- A sliding pin that finds the zero notch of a robot's wrist joint. A measuring probe pushes it down, a spring lifts it again, and the joint is turned until the pin stands deepest.
- Datum: seating face of its guide; z points outward.
- Guide bore 3.1 mm from z = −10 to 1. Above it is a 6 mm chamber, closed at z = 12 by a bush with a 3 mm bore, through which the probe reaches.
- The spring stands on the chamber's floor; it is 5.4 mm outside, 4.6 mm inside.
- The notch is a 120° V, 1 mm deep, in a surface at z = −18.
- When released, the pin must clear that surface by at least 0.5 mm, and it must not fall out either way.
- Oil mist.
- 400 a year.

The pin needs a head that the spring can lift and that neither bore lets through. At 5.5 mm across it covers the whole spring and still slides in the 6 mm chamber. It is 1.5 mm thick.

At rest the head touches the bush at z = 12. A total length of 29 mm puts the tip at z = −17, 1 mm clear of the surface, so the joint turns freely. The probe then pushes it about 1.7 mm, until the point rests on the notch's flanks.

The 3 mm shank runs in the guide with 0.1 mm of play. Its end is chamfered 1 mm at 45°. That 90° point is sharper than the 120° notch, so either flank lifts it out if the joint moves.

Drawn 304 wire is straight, smooth and rustproof. Heading forms the head from the wire itself, and the other end is pointed.

The model, in OpenSCAD:

```openscad
// A5 feeler. z = 0 is the top of its head, which at rest lies 12 mm above the guide's seating face; z points outward.

$fn = 96;

CHEEK_OUT = 68;
NOSE_R = 52;
A5_NOTCH_Y = 2 - NOSE_R;
GAUGE_H = 16;
BUSH = [3, 6, 4];
FEELER_D = 3;
FEELER_HEAD = [5.5, 1.5];
FEELER_POINT = 1;
FEELER_GAP = 1;
FEELER_TOP = GAUGE_H - BUSH[2];
NOTCH_BELOW = CHEEK_OUT + A5_NOTCH_Y;
FEELER_L = FEELER_TOP + NOTCH_BELOW - FEELER_GAP;

module feeler(head, head_h, length) {
    rotate_extrude()
        polygon([
            [0, 0],
            [head / 2, 0],
            [head / 2, -head_h],
            [FEELER_D / 2, -head_h],
            [FEELER_D / 2, -length + FEELER_POINT],
            [FEELER_D / 2 - FEELER_POINT, -length],
            [0, -length]
        ]);
}

feeler(FEELER_HEAD[0], FEELER_HEAD[1], FEELER_L);
```
